This is the middle of a talking desk cube, 43 mm square. Positions run from the cube's axis, depths from its front face.
- A front frame ends 4.5 mm deep and a rear cover runs from 32.2 to 34. Each enters with a lip 40.8 mm square and 1 mm long.
- 2 mm screws on a 34 mm square reach 12.1 mm in from both ends. The front ones clamp a circuit board, back 6.7 deep, parts to 13. The rear ones hold the cover, whose screw pads reach in to 31.05 deep.
- Top: three 4 mm sliding keys, 8.8 apart, 8.35 deep.
- Left: USB-C socket 8.94 x 3.26, 2 up, 8.33 deep, mouth 20.65 out; plug body 12.35 x 6.5.
- Cell 25 x 30 x 8, centred 4 up, never pressed.
- Speaker 30 x 20, back 25.5 deep, may push forward with 50 N.
- Right: microphone port 12.5 up, 21 deep, with 4 mm seal, 0.95 thick; its board 12.5 long, 10 high and 0.8 thick, flat on the wall, centred 9.5 up, front edge 17.5 deep, lead soldered 6.5 up; air openings low down.
- 30,000 a year; slides allowed, no collapsing cores.

Neighbours enter from both ends, so the shell is an open sleeve, moulded in ABS, which takes thread-forming screws. Two cores meet at the back of a cross tray, 13.5 to 15.2 mm deep, and slides form the side openings.

The wall is 2 mm. Rebates 1.05 mm wide, 1 mm deep in front and 1.15 mm behind, take the lips. Corner bosses run from the board to the cover, with tapered pilots from 1.7 mm.

The tray carries the cell and is open below for leads. Shoulders 10 mm long flank the cell and end at 25.5 mm. With 50 N on the speaker their tips see under 3 MPa, and the pouch stays free.

Key openings are 4.3 mm square. The USB notch is 9.4 mm wide and opens forward, so the socket slides in with its board. Round it, a 13 x 7 mm recess lets the plug go home. A channel, open to the rear, takes the microphone's seal before a 0.6 mm pinhole. Three 2.2 mm vents pass air.

CAD program (CadQuery, mm):

```python
"""Shell."""

import math
import cadquery as cq

SIDE = 43.0
DEPTH = 34.0
CORNER_R = 4.0
BEZEL_DEPTH = 4.5
COVER_THICK = 1.8
SEAM_WIDE = 0.15  # a gap at the front, so that the screws always clamp the board; a chamfer at the back
WALL = 2.0
DRAFT = 0.6  # degrees, inside; slides form the shell's outside without draft
LIP_THICK, LIP_HIGH, LIP_PLAY, LEAD_IN = 0.9, 1.0, 0.15, 0.3
RIB = 1.2
HAIRLINE_DEPTH, HAIRLINE_WIDE = 20.0, 0.2  # the fine line across the top
MID = SIDE / 2
INNER = MID - WALL
INNER_R = CORNER_R - WALL
SHELL_FRONT = BEZEL_DEPTH + SEAM_WIDE
REAR_SEAM = DEPTH - COVER_THICK
REBATE, REBATE_DEEP = LIP_THICK + LIP_PLAY, LIP_HIGH + LIP_PLAY
SLOPE = math.tan(math.radians(DRAFT))
FOAM_LEFT = 0.7  # what is left of a foam's thickness when it is fitted
SCREW_PITCH = 34.0
CLEAR_D, PILOT_D, BOSS_R = 2.2, 1.7, 2.2
SCREW_OFF = SCREW_PITCH / 2
BOSS_IN = SCREW_OFF - BOSS_R
BOARD_THICK = 1.2
BOARD_FRONT = BEZEL_DEPTH + LIP_HIGH
BOARD_BACK = BOARD_FRONT + BOARD_THICK
REAR_PILOT = DEPTH - BOARD_BACK  # the rear screws grip as much thread as the front ones
KEY_PITCH = 8.8
KEY = 4.0
KEY_R = 0.6
KEY_PLAY = 0.15
KEY_X = (-KEY_PITCH, 0.0, KEY_PITCH)
SWITCH_HIGH = 3.3
KEY_DEPTH = BOARD_BACK + SWITCH_HIGH / 2
VENT_D, VENT_PITCH, VENT_DEPTH, VENT_UP = 2.2, 4.0, 17.0, -12.8
PINHOLE_DEPTH, PINHOLE_UP = 21.0, 12.5
PINHOLE_D = 0.6
MESH_THICK, TAPE_THICK = 0.1, 0.15
USB_H = 3.26
USB_UP = 2.0
PORT_W = 9.4
PORT_H = 3.7
PLUG_ROOM_W, PLUG_ROOM_H = 13.0, 7.0  # takes a plug body of 12.35 x 6.5
PLUG_ROOM_DEEP = WALL - REBATE  # its floor lies behind the socket's mouth, so that the plug goes fully home
USB_DEPTH = BOARD_BACK + USB_H / 2
TRAY_FRONT, TRAY_THICK, TRAY_LOW, TRAY_TONGUE_W = 13.5, 1.7, -5.5, 10.0
CELL_W = 25.0
CELL_H = 30.0
CELL_UP = 4.0
CELL_PLAY = 0.2
CELL_RIB_HIGH, SHOULDER_LONG, SHOULDER_STAY = 3.0, 10.0, 2.3
TRAY_BACK = TRAY_FRONT + TRAY_THICK
CELL_LOW = CELL_UP - CELL_H / 2
SPEAKER_THICK = 6.0
SPEAKER_GASKET_THICK = 1.0
SPEAKER_FRONT = REAR_SEAM - SPEAKER_GASKET_THICK * FOAM_LEFT
SPEAKER_BACK = SPEAKER_FRONT - SPEAKER_THICK  # 2 mm behind the cell, which swells by 0.8
MIC_BOARD_LONG = 12.5
MIC_BOARD_HIGH = 10.0
MIC_BOARD_UP = 9.5
MIC_BOARD_FRONT = 17.5
MIC_WIRE_UP = 6.5
MIC_GROOVE_WIDE = 2.0
NEST_IN, NEST_PLAY = 18.0, 0.1
SEAL_D = 4.0
SEAL_THICK = 1.0
SEAL_PLAY = 0.15
FINGER_UP = 8.4
CHANNEL_DEEP = TAPE_THICK + MESH_THICK + SEAL_THICK * FOAM_LEFT


def level(depth):
    """The plane that lies so far behind the front face."""
    return cq.Workplane("XY", origin=(0, 0, -depth))


def rounded(wide, high, radius, spots=((0, 0),)):
    """Rectangles with rounded corners, centred on the spots."""
    return cq.Sketch().push(spots).rect(wide, high).reset().vertices().fillet(radius)


def outline(grow=0.0):
    """The inside of the case's wall, grown outward."""
    return rounded(2 * (INNER + grow), 2 * (INNER + grow), INNER_R + grow)


def corner_blocks(play=0.0):
    """The four screw bosses, each filling its corner."""
    size = 2 * WALL + 2 * BOSS_R
    off = BOSS_IN + size / 2
    spots = [(x, y) for x in (-off, off) for y in (-off, off)]
    return rounded(size + 2 * play, size + 2 * play, BOSS_R + play, spots)


def front_room():
    """The shell's hollow from the front seam to the back of the tray, with the bezel's rebate."""
    room = level(SHELL_FRONT).placeSketch(outline()).extrude(SHELL_FRONT - TRAY_BACK, taper=DRAFT)
    rebate = level(SHELL_FRONT).placeSketch(outline(REBATE)).extrude(SEAM_WIDE - REBATE_DEEP)
    # lead-in for the board
    lead_in = level(BEZEL_DEPTH + REBATE_DEEP).placeSketch(outline(LEAD_IN)).extrude(-2 * LEAD_IN, taper=45)
    return room.union(rebate).union(lead_in)


def rear_room():
    """The shell's hollow from the rear seam to the tray, with the cover's rebate, a channel for the microphone's seal
    and a groove for the solder joints of its lead."""
    channel = REAR_SEAM - PINHOLE_DEPTH
    room = level(REAR_SEAM).placeSketch(outline()).extrude(REAR_SEAM - TRAY_BACK, taper=DRAFT)
    for up, wide in ((PINHOLE_UP, SEAL_D + 2 * SEAL_PLAY), (MIC_WIRE_UP, MIC_GROOVE_WIDE)):
        room = room.union(
            level(REAR_SEAM)
            .center(INNER + CHANNEL_DEEP - WALL / 2, up)
            .rect(WALL, wide + 2 * channel * SLOPE)
            .extrude(channel + SEAL_D / 2 + SEAL_PLAY, taper=DRAFT)
        )
    return room.union(level(REAR_SEAM).placeSketch(outline(REBATE)).extrude(REBATE_DEEP))


def right():
    """The right side's face, seen along Y and Z."""
    return cq.Workplane("YZ", origin=(MID, 0, 0))


def left():
    """The left side's face, seen along Y and Z."""
    return cq.Workplane("YZ", origin=(-MID, 0, 0))


top = cq.Workplane("XZ", origin=(0, MID, 0))
shoulder_in = CELL_W / 2 + CELL_PLAY

shell = (
    level(REAR_SEAM)
    .placeSketch(outline(WALL))
    .extrude(REAR_SEAM - SHELL_FRONT)
    .faces("<Z")
    .edges()
    .chamfer(SEAM_WIDE)
    .cut(front_room())
    .cut(rear_room())
)

# Screw bosses: the board lies on their front ends, the cover on their rear ends
blocks = corner_blocks((TRAY_BACK - BOARD_BACK) * SLOPE)
bosses = (
    level(TRAY_BACK)
    .placeSketch(blocks)
    .extrude(TRAY_BACK - BOARD_BACK, taper=DRAFT)
    .union(level(TRAY_BACK).placeSketch(blocks).extrude(TRAY_BACK - REAR_SEAM + REBATE_DEEP, taper=DRAFT))
    .intersect(level(REAR_SEAM).placeSketch(outline(REBATE / 2)).extrude(REAR_SEAM))
)
shell = shell.union(bosses)

# Tray that carries the cell and shields it from the board's heat, open below for the leads
tray = (
    level(TRAY_BACK)
    .placeSketch(outline(REBATE))
    .extrude(TRAY_THICK)
    .cut(level(TRAY_BACK).center(0, TRAY_LOW - SIDE / 2).rect(SIDE, SIDE).extrude(TRAY_THICK))
    .union(
        level(TRAY_BACK)
        .center(0, CELL_LOW - CELL_PLAY - RIB + MID / 2)
        .rect(TRAY_TONGUE_W, MID)
        .extrude(TRAY_THICK)
    )
)
cell_rib = (
    level(TRAY_BACK)
    .center(0, CELL_LOW - CELL_PLAY - RIB / 2)
    .rect(TRAY_TONGUE_W, RIB)
    .extrude(-CELL_RIB_HIGH, taper=DRAFT)
)
shell = shell.union(tray).union(cell_rib)

# Two shoulders flank the cell and carry the speaker's back, so that nothing presses on the pouch
for thick, long in ((RIB, SHOULDER_LONG), (SHOULDER_STAY, RIB)):
    shell = shell.union(
        level(TRAY_BACK)
        .pushPoints([(-shoulder_in - thick / 2, 0), (shoulder_in + thick / 2, 0)])
        .rect(thick, long)
        .extrude(TRAY_BACK - SPEAKER_BACK, taper=DRAFT)
    )

# Nest for the microphone board: a ledge below it and a stop in front
for up, back in (
    (MIC_BOARD_UP - MIC_BOARD_HIGH / 2 - RIB / 2, MIC_BOARD_FRONT + MIC_BOARD_LONG),
    (FINGER_UP, MIC_BOARD_FRONT - NEST_PLAY),
):
    shell = shell.union(
        level(TRAY_BACK).center(NEST_IN + WALL / 2, up).rect(WALL, RIB).extrude(TRAY_BACK - back, taper=DRAFT)
    )

# Pilot holes with their lead-ins, from both ends to the tray
for mouth in (BOARD_BACK, REAR_PILOT):
    deep = mouth - TRAY_BACK
    screws = level(mouth).rarray(SCREW_PITCH, SCREW_PITCH, 2, 2)
    shell = shell.cut(screws.circle(PILOT_D / 2).extrude(deep, taper=DRAFT))
    shell = shell.cut(screws.circle(CLEAR_D / 2).extrude(math.copysign(2 * LEAD_IN, deep), taper=45))
# Clearance for the rear screws
shell = shell.cut(
    level(REAR_PILOT)
    .rarray(SCREW_PITCH, SCREW_PITCH, 2, 2)
    .circle(CLEAR_D / 2)
    .extrude(-BOARD_BACK, taper=-DRAFT)
)

# Key openings and the hairline in the top
keys = rounded(KEY + 2 * KEY_PLAY, KEY + 2 * KEY_PLAY, KEY_R + KEY_PLAY, [(x, -KEY_DEPTH) for x in KEY_X])
shell = shell.cut(top.placeSketch(keys).extrude(WALL + LEAD_IN))
shell = shell.cut(right().center(MID, -HAIRLINE_DEPTH).polygon(4, HAIRLINE_WIDE).extrude(-SIDE))

# Three vents and the microphone's pinhole in the right wall
vents = (
    right()
    .pushPoints([(VENT_UP, -VENT_DEPTH + i * VENT_PITCH) for i in (-1, 0, 1)])
    .circle(VENT_D / 2)
    .extrude(-WALL - LEAD_IN)
)
pinhole = right().center(PINHOLE_UP, -PINHOLE_DEPTH).circle(PINHOLE_D / 2).extrude(-WALL - LEAD_IN)
shell = shell.cut(vents).cut(pinhole)

# USB notch, open toward the bezel, in a recess for the plug's body
port = rounded(PORT_W, 2 * PORT_H, USB_H / 2, [(USB_UP, -USB_DEPTH + PORT_H / 2)])
plug_room = rounded(PLUG_ROOM_W, 2 * PLUG_ROOM_H, INNER_R, [(USB_UP, -USB_DEPTH + PLUG_ROOM_H / 2)])
shell = shell.cut(left().placeSketch(port).extrude(WALL + LEAD_IN))
shell = shell.cut(left().placeSketch(plug_room).extrude(PLUG_ROOM_DEEP))

result = shell
```
